- The side wall of a drone's nose cover hangs beside a frame beam. This piece closes the upright slot between them at the wall's rear edge.
- Beam: 40 mm high, corners rounded to 4 mm.
- Slot, measured from the beam's outer face: 2.8 mm at the beam's lower edge, 0.7 mm at its upper edge, changing evenly.
- Along the beam there are 5 mm from the wall's rear edge to the next seal, which lies on the floor.
- The cover is lowered from above and taken off for service, so it slides over this piece.
- Spray chemicals, rain, rinsing with a hose.
- One on each side of the craft: 600 a year.

An even strip would be loose at the bottom or jam at the top, so the seal tapers with the slot. It is 3.8 mm thick at the lower edge and 1.2 mm at the upper one. The cover squeezes it by 1 mm below and 0.5 mm above; less at the top keeps the wall from dragging it off as it slides down.

Water would also creep round the beam's rounded corners. The profile therefore runs the full 40 mm and reaches 2 mm in over each rounding, which also places the piece for gluing.

It is cut from 5 mm closed-cell sponge, with the sheet's thickness lying along the beam. The taper and both hooks are then just a flat outline, with nothing to skive. The 5 mm also fill the length up to the next seal. Both sides of the craft take the same piece, since it can be turned over.

The model, in FreeCAD:

```python
"""Nose beam seal. The origin lies on the beam's centre line: the beam's outer face is x = 20, its lower edge y = -20, and z runs along it."""

import math
import FreeCAD as App
import Part
from FreeCAD import Vector

ARM_Z = 480  # height of the beam's centre line
BOX = 40
BOX_R = 4
BEAM_X = 140
FRAME_LOW, FRAME_TOP = ARM_Z - BOX / 2, ARM_Z + BOX / 2
BEAM_OUT = BEAM_X + BOX / 2
COVER_Z = 456
COVER_WALL = 2
COVER_DRAFT = 3
GASKET_T = 5
BEAM_SQUEEZE = 1
SEAL_HOOK = 2
NOSE_SIDE = 165


def tan(degrees):
    return math.tan(math.radians(degrees))


def box_seal(corners, t):
    """Sponge that hugs the box section and hooks round its corners; drawn across the section, with y up."""
    points = [Vector(x, y, 0) for x, y in corners]
    sponge = Part.Face(Part.makePolygon(points + points[:1])).extrude(Vector(0, 0, t))
    box = Part.makeBox(BOX, BOX, t, Vector(-BOX / 2, -BOX / 2, 0))
    box = box.makeFillet(BOX_R, [e for e in box.Edges if e.BoundBox.ZLength > t / 2])
    return sponge.cut(box)


def beam_seal(low, high):
    """Between a beam's outer wall and a cover; low and high are its widths there."""
    half = BOX / 2
    return box_seal([(half - SEAL_HOOK, -half), (half + low, -half), (half + high, half), (half - SEAL_HOOK, half)], GASKET_T)


def make_nose_beam_seal():
    gap = [NOSE_SIDE - COVER_WALL - BEAM_OUT - (z - COVER_Z) * tan(COVER_DRAFT) for z in (FRAME_LOW, FRAME_TOP)]
    return beam_seal(gap[0] + BEAM_SQUEEZE, gap[1] + BEAM_SQUEEZE / 2)


result = make_nose_beam_seal()
Part.show(result)
```
